- Carries torque from a gearmotor's hollow output to an overhung track sprocket, in mud and water.
- All positions run outward from the gearmotor's mounting face.
- Hollow output: 25 mm bore with an 8 mm keyway, from −72 to 4. It must float endways.
- Bearings, both 25 mm bore: 6005 from 8 to 20, and 6205 from 58 to 73. A loose sleeve fills the space between their inner rings.
- Lip seal for a 30 mm surface, from 74 to 81.
- Sprocket hub: aluminium, 25 mm bore, 8 mm keyway, from 90 to 170; held endways by a washer and M10 screw.
- Peak torque 97 Nm. Track pull up to 1.6 kN at 130.
- Make 40 a year.

The worst bending is at the outer bearing: 1,600 × 64.5 mm = 103 Nm, or 67 MPa in a 25 mm shaft. With 32 MPa of torsion the combined stress is 87 MPa, so 304 is strong enough and resists the water. The shaft is turned from bar, with a centre in its inner end.

A 30 mm collar from 73 to 90 does three jobs: it stops the outer bearing, runs under the seal and stops the hub. A circlip groove at the other bearing closes the stack. The hollow output ends 2.8 mm short of the clip, so it carries no thrust.

The bearing seat is 25.01 mm and the gearmotor end 24.98 mm, which lets that end slide. Both keyways are 50 mm long; at the sprocket that spreads the load in the aluminium hub. The shaft stops 1 mm inside the hub, so the M10 screw clamps the hub and not the shaft end. The soft 304 seal surface may wear; its life needs testing.

The model, in build123d:

```python
"""Drive shaft. Collar and circlip hold the inner rings. The gearmotor's hollow shaft slides on its key and touches neither."""

import math
from collections import namedtuple
from build123d import *

TIGHT = 0.02
TRACK_Y, STRAND = 260, 36
PLATE_T = 8
HUB_HALF = STRAND + PLATE_T / 2
DRIVE_Y = 130
GEARBOX = (100, 70)
FLOAT_BEARING_AT = 8
DRIVE_BEARING = (25, 52, 15)
DRIVE_BEARING_AT = 58
HOLLOW_SHAFT_PROUD = 4
CIRCLIP_GROOVE = (23.9, 1.3)
HUB_FROM = TRACK_Y - HUB_HALF - DRIVE_Y
SHAFT_FROM, SHAFT_TO = 4 - GEARBOX[1], HUB_FROM + 2 * HUB_HALF - 1
DRIVE_KEY, DRIVE_KEY_AT, DRIVE_KEY_SUNK = (8, 7, 50), (-33, HUB_FROM + HUB_HALF), 4  # DIN 6885
SEAL_BORE = 42
GROOVE_D = SEAL_BORE - 4
GROOVE_W = 3.3
END = Plane.YZ
Z = Vector(0, 0, 1)
CUT = Mode.SUBTRACT
COARSE = {3: 0.5, 4: 0.7, 5: 0.8, 6: 1, 8: 1.25, 10: 1.5, 12: 1.75}


def outline(*corners):
    """A flat face through corners (x, y), or (x, y, radius) where one is rounded."""
    points, ends, edges = [Vector(c[0], c[1]) for c in corners], [], []
    for k, c in enumerate(corners):
        here = points[k]
        if len(c) < 3 or not c[2]:
            ends.append([here])
            continue
        u, v = (points[k - 1] - here).normalized(), (points[(k + 1) % len(points)] - here).normalized()
        half = math.radians(u.get_angle(v)) / 2
        run = c[2] / math.tan(half)
        ends.append([here + u * run, here + (u + v).normalized() * (c[2] / math.sin(half) - c[2]), here + v * run])
    for this, following in zip(ends, ends[1:] + ends[:1]):
        if len(this) == 3:
            edges.append(Edge.make_three_point_arc(*this))
        if (following[0] - this[-1]).length > 1e-6:
            edges.append(Edge.make_line(this[-1], following[0]))
    return Face(Wire(edges))


def oblong(length, width, radius=0, at=(0, 0)):
    return outline(*[(at[0] + x * length / 2, at[1] + y * width / 2, radius) for x, y in ((-1, -1), (1, -1), (1, 1), (-1, 1))])


def section(*corners):
    """The half section of a round piece about Z: corners (diameter, z), or (diameter, z, chamfer)."""
    points, out = [Vector(c[0] / 2, 0, c[1]) for c in corners], []
    for k, (c, p) in enumerate(zip(corners, points)):
        out += [p + (q - p).normalized() * c[2] for q in (points[k - 1], points[(k + 1) % len(points)])] if len(c) > 2 else [p]
    return Face(Wire.make_polygon(out))


def groove(d, z, root=GROOVE_D, width=GROOVE_W):
    """Corners of a ring groove on a diameter, toward +Z; here it is the circlip's."""
    return [(d, z), (root, z), (root, z + width), (d, z + width)]


def prism(face, start, end, plane=Plane.XY, mode=Mode.ADD):
    extrude(plane.offset(start) * face, end - start, dir=plane.z_dir, mode=mode)


Bore = namedtuple("Bore", "at along d depth through tap pitch thread countersink flat reamed", defaults=(False, 0, 0, 0, 0, False, False))


def drilled(points, along, d, depth, through=True, **more):
    return [Bore(Vector(p), Vector(along), d, depth, through, **more) for p in points]


def tapped(points, along, size, length, through=False, pitch=None):
    pitch = pitch or COARSE[size]
    return drilled(points, along, round((size - pitch) * 20) / 20, length + (0 if through else 3 * pitch), through, tap=size, pitch=pitch, thread=length)


def drill(bores):
    tools = []
    for b in bores:
        mouth = [(b.countersink, -0.01), (b.countersink, 0), (b.d, (b.countersink - b.d) / 2)] if b.countersink else [(b.tap or b.d, -0.01)]
        thread = [(b.tap, b.thread), (b.d, b.thread)] if b.tap and not b.through else []
        foot = [(b.tap or b.d, b.depth), (0, b.depth)] if b.through or b.flat else [(b.d, b.depth), (0, b.depth + 0.3 * b.d)]
        tools.append(Plane(b.at, z_dir=b.along) * Solid.revolve(section((0, -0.01), *mouth, *thread, *foot), 360, Axis.Z))
    add(tools, mode=CUT)


def key_seat(key, shaft_d, sunk, at):
    """A round-ended keyway on the shaft's +X side."""
    prism(oblong(key[0], key[2], key[0] / 2, (0, at)), shaft_d / 2 - sunk, shaft_d / 2 + 1, END, CUT)


DRIVE_SHAFT_HOLES = tapped([(0, 0, SHAFT_TO)], -Z, 10, 22)

d, collar, clip = DRIVE_BEARING[0], DRIVE_BEARING_AT + DRIVE_BEARING[2], FLOAT_BEARING_AT - CIRCLIP_GROOVE[1]
loose, seat = d - TIGHT, d + TIGHT / 2  # h7 and k5
with BuildPart() as shaft:
    revolve(section((0, SHAFT_FROM + 3), (3.5, SHAFT_FROM), (loose, SHAFT_FROM, 1), (loose, HOLLOW_SHAFT_PROUD), (seat, HOLLOW_SHAFT_PROUD + 1), *groove(seat, clip, *CIRCLIP_GROOVE), (seat, collar),
                    (30, collar, 0.8), (30, HUB_FROM, 0.5), (d, HUB_FROM), (d, SHAFT_TO, 1), (0, SHAFT_TO)), Axis.Z)
    for at in DRIVE_KEY_AT:
        key_seat(DRIVE_KEY, d, DRIVE_KEY_SUNK, at)
    drill(DRIVE_SHAFT_HOLES)

result = shaft.part
```
